We have two thin ABS covers, 3.9 mm thick, that must be screwed to a sheet-metal cabinet without a screw showing outside. I need a small block that sits inside the cover and gives the screw something to hold.

The cabinet's sheet is 2 mm thick, and the edge of the cover's wall ends 0.4 mm short of it. From there the wall leans inward by 3°, over the block. An M5 × 16 screw comes through the sheet from the cabinet's side, 14 mm from the wall's inner face. The block should rest on the sheet, so that tightening doesn't pull on the cover.

The heavier cover weighs roughly 4 kg with its screen and is held by four blocks. When somebody lifts at it, the whole machine of 160 kg can hang on them: 160 × 9.81 / 4 = 390 N each. It is dry inside, at room temperature. Each machine takes eight, so order for 1,600 a year.

ABS is the obvious choice, because the block is glued to an ABS wall and the same cement bonds both. It is sawn from flat bar of 40 × 20 mm, which needs no mould even at 1,600 a year.

The block is 40 mm long, 20 mm high and 25.8 mm deep at its foot. The face toward the cover is simply a saw cut at 3°, so it lies parallel to the leaning wall, with 0.2 mm left for glue. The block is glued in with its foot 0.4 mm past the wall's edge, so that it rests on the sheet and the wall doesn't. That leaves 40 × 19.6 = 784 mm² of bond. At 390 N this is 0.5 MPa in shear.

The screw holds 14 mm away from the glue, and the block's heel presses on the sheet to take up that lever. Even if the glue had to take it all, its edge would see 390 × 14 / (40 × 19.6² / 6) = 2.1 MPa. A thick ABS cement that fills the 0.2 mm holds about 5 MPa once it has fully cured, so the bond is strong enough.

The M5 hole goes right through, 14 mm from the wall. The screw spends 2 mm in the sheet and has 14 mm of thread in the plastic, and can't bottom out in a 20 mm block. Around the hole there are at least 9 mm of plastic on every side, so the thread won't split it.

CAD program (OpenSCAD, mm):

```openscad
// Screw block.

$fn = 96;

DRAFT = 3;
BLOCK_IN = 14;  // from the wall's inner face, at the sheet, to the screw's axis

eps = 0.01;

difference() {
    rotate([90, 0, 0])
        linear_extrude(40, center = true)
            polygon([[-26, 0], [-0.2, 0], [-0.2 - 20 * tan(DRAFT), 20], [-26, 20]]);

    translate([-BLOCK_IN, 0, -eps])
        cylinder(d = 5, h = 20 + 2 * eps);
}
```
